- Head of a classroom robot: it shades and carries a webcam and nods 37° down and 23° up.
- Datum: tilt axis, lens level; x left, y rearward, z up, mm.
- Webcam: 72.9 × 31.9 × 18, 55 g, front at y −30, z 45. Two rear lugs leave 10.4 between them, with a screw hole at y −6, z 41. A 3 mm lead with a moulded plug leaves the underside at x 7.5.
- Drive: round servo horn against x +5, four holes on a 15 circle, 1.0 N·m at stall.
- Far side: a bush with a 6 × 3 spigot against x −5, and an M3 screw along the axis to the servo's shaft.
- Support below: its base lies at z −11.5 and must stop the head at 25° up. Its cheek has radius 12 and runs back to y 37.5 at z 8; its posts, at x 9.5 to 22, reach z 9, and y 37.5. Under the hood's tail the upper rear corners are rounded, the cheek's by 10 and the rear post's by 4, and that post's top slopes from z 9 at x 20 down to z 7.4 at x 9.5.
- The servo's case reaches z 10, y 30.
- Quantity: 100 a year, handled by children.

A webcam 73 mm wide has to sit in a light shell that turns about a narrow tongue. I make both in one piece of PA12, powder printed mouth up, so no joint lies between tongue and shell.

The shell is 2.4 mm thick and tapers from an 88 × 51 mm oval mouth to a 78 × 38 mm tail over 72 mm. The mouth leaves room round the webcam, and the smaller tail clears the servo when the head looks up.

The tongue is 10 mm thick. A heel on it meets the support's base at 25° up, before the hood touches anything, and gives the drive a repeatable zero.

Inside, a 10 mm rib fits between the webcam's lugs with 0.4 mm of play in all. A 6.5 mm hole in the right wall lets a screwdriver reach the lug screw. The lead's slit is 3.4 mm wide and open at the mouth, so the lead slips in without its plug passing through.

The model, in build123d:

```python
"""Hood. Origin on the tilt axis."""

from build123d import *

WALL = 2.4
HORN_PCD = 15
TILT_Z = 192
TILT_STOP, HEEL = 25, (9, 15)  # here the tongue's heel, from and to so far behind the axis, lies on the fork's base: the axis's datum
PAD_Z = 176
FORK_BASE = 4.5
TONGUE_W = 10
TONGUE_R = 10.5
MOUTH = (-31, 46.5, 44, 25.5)  # y, z, half width, half height
HOOD_TAIL = (41, 41.5, 39, 19)
CAM_H = 31.9
CAM_DEEP = 18
CAM_Y = -30
CAM_Z = 45
CAM_LUG_Y = 24
CAM_LUG_DROP = 4
RIB_L = 22
CAM_LEAD_X = 7.5
CAM_LEAD_D = 3
PIVOT_SPIGOT = (6, 3)
HORN_PILOT = (1.8, 8.4)
BASE = (Align.CENTER, Align.CENTER, Align.MIN)
TOP = (Align.CENTER, Align.CENTER, Align.MAX)


def hood_loft(inset):
    with BuildPart() as body:
        for (y, z, a, b), shift in ((MOUTH, 0), (HOOD_TAIL, inset)):
            with BuildSketch(Plane((0, y - shift, z), x_dir=(1, 0, 0), z_dir=(0, -1, 0))):
                Ellipse(a - inset, b - inset)
        loft()
        fillet(body.edges().group_by(Axis.Y)[-1], 5 - inset)
    return body.part


cam_back, lug = CAM_Y + CAM_DEEP, (CAM_Y + CAM_LUG_Y, CAM_Z - CAM_LUG_DROP)
with BuildPart() as web:
    with BuildSketch(Plane.YZ):
        with Locations((cam_back, 0)):
            Rectangle(RIB_L, 80, align=Align.MIN)
        with Locations((cam_back - 5, CAM_Z + CAM_H / 2 + 0.5)):
            Rectangle(10, 20, align=Align.MIN)
    extrude(amount=TONGUE_W / 2, both=True)
    add(hood_loft(WALL / 2), mode=Mode.INTERSECT)

with BuildPart() as hood:
    add(hood_loft(0))
    # Tongue
    with BuildSketch(Plane.YZ):
        Circle(TONGUE_R)
        Polygon((-TONGUE_R, 0), (TONGUE_R, 0), (TONGUE_R, 10), (TONGUE_R + 18, 28), (-TONGUE_R, 28), align=None)
        # Heel, which meets the fork's base before the hood meets anything
        base = PAD_Z + FORK_BASE - TILT_Z
        with Locations(Rot(Z=TILT_STOP)):
            Polygon((0, 0), (0, 1 - TONGUE_R), (HEEL[0], base), (HEEL[1], base), (HEEL[1], base + 3), (TONGUE_R, 8), align=None)
    extrude(amount=TONGUE_W / 2, both=True)
    add(hood_loft(WALL), mode=Mode.SUBTRACT)
    # Rib that carries the webcam
    add(web.part)
    # Slit for the webcam's lead
    with BuildSketch(Plane.XY.offset(15)):
        with Locations((CAM_LEAD_X, MOUTH[0])):
            SlotCenterToCenter(32, CAM_LEAD_D + 0.4, rotation=90)
    extrude(amount=13, mode=Mode.SUBTRACT)
    # Pilot hole for the webcam's screw, and the driver's way to it through the right side
    with Locations(Pos(-TONGUE_W, *lug) * Rot(Y=-90)):
        Cylinder(1.2, 2 * TONGUE_W, align=TOP, mode=Mode.SUBTRACT)
        Cylinder(3.25, MOUTH[2], align=BASE, mode=Mode.SUBTRACT)
    # Seat of the pivot bush, and pilot holes for a round servo horn
    with Locations(Pos(-TONGUE_W / 2, 0, 0) * Rot(Y=-90)):
        CounterBoreHole(1.7, PIVOT_SPIGOT[0] / 2 + 0.1, PIVOT_SPIGOT[1] + 0.5, TONGUE_W)
    with Locations(Plane.YZ.offset(TONGUE_W / 2)), PolarLocations(HORN_PCD / 2, 4):
        Cylinder(HORN_PILOT[0] / 2, HORN_PILOT[1], align=TOP, mode=Mode.SUBTRACT)

result = hood.part
```
